The moving top of an AGV that lifts tote racks. Datum is the deck's centre, y lengthwise.

From above, a rack with goods, 300 kg in all, rests on five rubber strips across the deck at y 0, ±260 and ±420. Two locating pins stand at x 0, y ±340, each held by an M8 screw; a pin that misses its hole may take 1.8 kN. A distance sensor with an M18 thread looks up at x −100, y −100.

Below, two lifting yokes, 12 mm thick, push and pull at y ±310. Each has a tenon 40 mm long and M6 threads at x ±42. Four guide rods with M10 threads stand at x ±218, y ±385. A bellows with a square-cornered outline of 496 × 886 mm is glued to the underside.

Nothing but pins, strips and the sensor's 2 mm rim may stand above the top face, and no hand may get through. Keep it light, since the lift motor raises it too. 200 a year.

A closed plate answers the hand-safety point, so there are no lightening holes and the weight has to come out of the material. In aluminium 6061, 500 × 890 × 10 mm weighs 12 kg; steel of that size would weigh 35. The outline overlaps the bellows by 2 mm along the sides. At the corners a rounding of 20 mm would let the bellows' square corners stand out 5.5 mm, where they can be caught and peeled off. The deck's corners are therefore rounded to only 5 mm, which covers them by 0.8 mm.

Lengthwise, the middle strip's share of 590 N on the 620 mm between the yokes gives 91 N m. On a section of 500 × 10 mm that is 11 MPa and about 1 mm of sag.

The yokes' tenons enter slots with 0.4 mm of play, which place them; M6 screws then pull them up. All screws from above are countersunk, so the face stays flat under the rack. The pins' M8 screws are countersunk from below. The sensor has an 18.5 mm hole. The plate is laser-cut, its corners are rounded to 5 mm, and its edges, still sharp in the model, are to be broken, because people reach over them.

The part in build123d (millimetres):

```python
"""Lift deck. Closed, so that no hand gets under it. The origin is the middle of its underside, z upward."""

from build123d import *

X, Y, Z = Vector(1, 0, 0), Vector(0, 1, 0), Vector(0, 0, 1)
CUT = Mode.SUBTRACT
CLEAR = {3: 3.4, 4: 4.5, 5: 5.5, 6: 6.6, 8: 9, 10: 11}  # ISO 273 clearance holes
SUNK = 2.24  # ISO 10642 head, times the thread
SONAR_HOLE = 18.5
HITCH_Y = 340
PLATE = 4
INNER_Y = 240
TAB_PLAY = 0.2
CRANK_T = 25
CRANK_BOSS = 3
FOLLOWER_WIDE = 14
UNIT_LONG = 28.5
UNIT_GAP = 1.5
YOKE_T = 12
YOKE_BOLT_X = 42
TENON = 40
TENON_PLAY = 0.4
GUIDE_X = 218
GUIDE_Y = 385
DECK_X = 250
DECK_Y = 445
DECK_T = 10
RACK_SENSOR_AT = (-100, -100)
CRANK_Y = INNER_Y + PLATE + UNIT_LONG + UNIT_GAP
YOKE_Y = CRANK_Y + CRANK_BOSS + CRANK_T + 1 + FOLLOWER_WIDE / 2


def at(x=0, y=0, z=0, up=Z, right=None):
    """A place whose z points along up."""
    return Location(Plane((x, y, z), x_dir=right or (Y if abs(Vector(up).X) > 0.999 else X), z_dir=up))


def countersunk(places, thread, depth):
    with Locations(*places):
        CounterSinkHole(CLEAR[thread] / 2, SUNK * thread / 2, depth, counter_sink_angle=90)


def circles(points, d):
    with Locations(*points):
        Circle(d / 2, mode=CUT)


def slots(points, size, play=TAB_PLAY):
    """Rectangular slots, larger by the play than the tabs of that size which enter them."""
    with Locations(*points):
        Rectangle(size[0] + play, size[1] + play, mode=CUT)


def grid(xs, ys):
    return [(x, y) for x in xs for y in ys]


def pair(value, middle=0):
    return middle - value, middle + value


GUIDES = grid(pair(GUIDE_X), pair(GUIDE_Y))

with BuildPart() as deck:
    with BuildSketch():
        RectangleRounded(2 * DECK_X, 2 * DECK_Y, 5)  # small enough to cover the bellows' square corners
        slots(grid([0], pair(YOKE_Y)), (TENON, YOKE_T), TENON_PLAY)
        circles([RACK_SENSOR_AT], SONAR_HOLE)
    extrude(amount=DECK_T)
    countersunk([at(x, y, DECK_T) for x, y in GUIDES], 10, DECK_T)
    countersunk([at(x, y, DECK_T) for x, y in grid(pair(YOKE_BOLT_X), pair(YOKE_Y))], 6, DECK_T)
    countersunk([at(0, y, 0, -Z) for y in pair(HITCH_Y)], 8, DECK_T)

result = deck.part
```
